- Closes the top of a drone's battery bay and keeps most of the rain out. Positions in mm from the bay's centre, x across and y along.
- It lies on a rim 22 wide round a bay of 750 x 1,090, whose corners are cut at 45 degrees by 37.5. On both long sides the rim is missing from y = -80 to 80.
- Screws of 3.5 mm enter a ledge inside the rim at (±60, -506), and the rim at (±125, ±530), (±344, ±514), (±360, ±152), (±360, ±200) and (±360, ±480).
- Eight load cells at (±95, ±445) and (±255, ±445) are put in from above. Their 16 mm bodies pass through; afterwards only a 10 mm neck stands there. Nothing may touch them.
- Cargo cases slide in from the front (-y) along x = ±95 and ±255 on shoes 30 wide and 34 long, with ends rounded by 3, about 40 N each. Rails 20 wide lie directly underneath from y = -470 to 470. In front of them, at x = ±95, comes the ledge: 1.4 mm of PA12 that stands out from a wall at y = -518 to y = -498 and ends at x = ±96. At x = ±255 comes a pad on the rim, from y = -513; between pad and rail a tee 17 wide lies 1.4 mm below the sheet. Once home, the cases stand on the load cells, with their shoes 1.6 mm above the sheet.
- Every gram counts. One per aircraft, 40 a year.

This is a cover, not a floor: the only load runs along four lines that already have rails under them, except just behind the front rim. There the sheet as drawn is too weak. At x = ±95 the ledge is hardly stiffer than the sheet, so the shoes cross 48 mm from its wall to the rail. Midway their flat soles, 28 long, put 20 N at 10 mm from each. That is 200 N mm, or about 280 MPa in a strip as wide as the shoe, and the alloy yields at about 190. At x = ±255 they cross 43 mm, where the sheet sags towards the tee. So four strips of the same alloy, 30 x 74 x 1.2 mm with bevelled ends, must be bonded on top along these lines, from the front edge to y = -464, just short of the parked shoes. Even with 40 N in the middle of 48 mm they see only 67 MPa, and together they add 30 g. Elsewhere the sheet can be very thin. At 0.38 mm in 5052-H32 it weighs about 0.8 kg, where 1 mm would weigh 2.1 kg.

It is laser-cut flat, 736 x 1,076 mm with 35 mm cut corners. The edge stays 7 mm inside the bay's outline and still covers 15 mm of the rim. Twenty-two holes of 3.8 mm take the screws.

The eight load-cell holes are 17 mm. That passes the 16 mm bodies during fitting and then leaves 3.5 mm all round the necks, so the sheet can't take any of the weight being measured. Anodising protects it outdoors.

The model, in CadQuery:

```python
"""Deck sheet."""

import cadquery as cq

SKIN_T = 0.38
MODULE_X = 375
MODULE_Y = 545
DECK_SCREWS = {"front": ((125, -530), (344, -514)), "rear": ((125, 530), (344, 514)), "flank": ((360, -200), (360, -480)),
               "console": ((-60, -506), (60, -506)), "side": ((360, -152), (360, 152))}
CASE_X = 175
CELL_X = 80
CELL_Y = 445
CELL_D = 16


def pair(x, y=0):
    return [(-x, y), (x, y)]


def four(x, y):
    return pair(x, -y) + pair(x, y)


RAIL_XS = [s * CASE_X + x for s in (1, -1) for x in (-CELL_X, CELL_X)]
CELLS = [(x, y) for x in RAIL_XS for y in (-CELL_Y, CELL_Y)]


def all_round(screws):
    return sorted({p for name, points in screws.items() for x, y in points for p in (four if name == "flank" else pair)(x, y)})


result = (
    cq.Workplane("XY")
    .rect(2 * (MODULE_X - 7), 2 * (MODULE_Y - 7))
    .extrude(SKIN_T)
    .edges("|Z")
    .chamfer(35)
    .edges("|Z")
    .fillet(8)
    .faces(">Z")
    .workplane(origin=(0, 0, 0))
    .pushPoints(all_round(DECK_SCREWS))
    .hole(3.8)
    .faces(">Z")
    .workplane(origin=(0, 0, 0))
    .pushPoints(CELLS)
    .hole(CELL_D + 1)
)
```
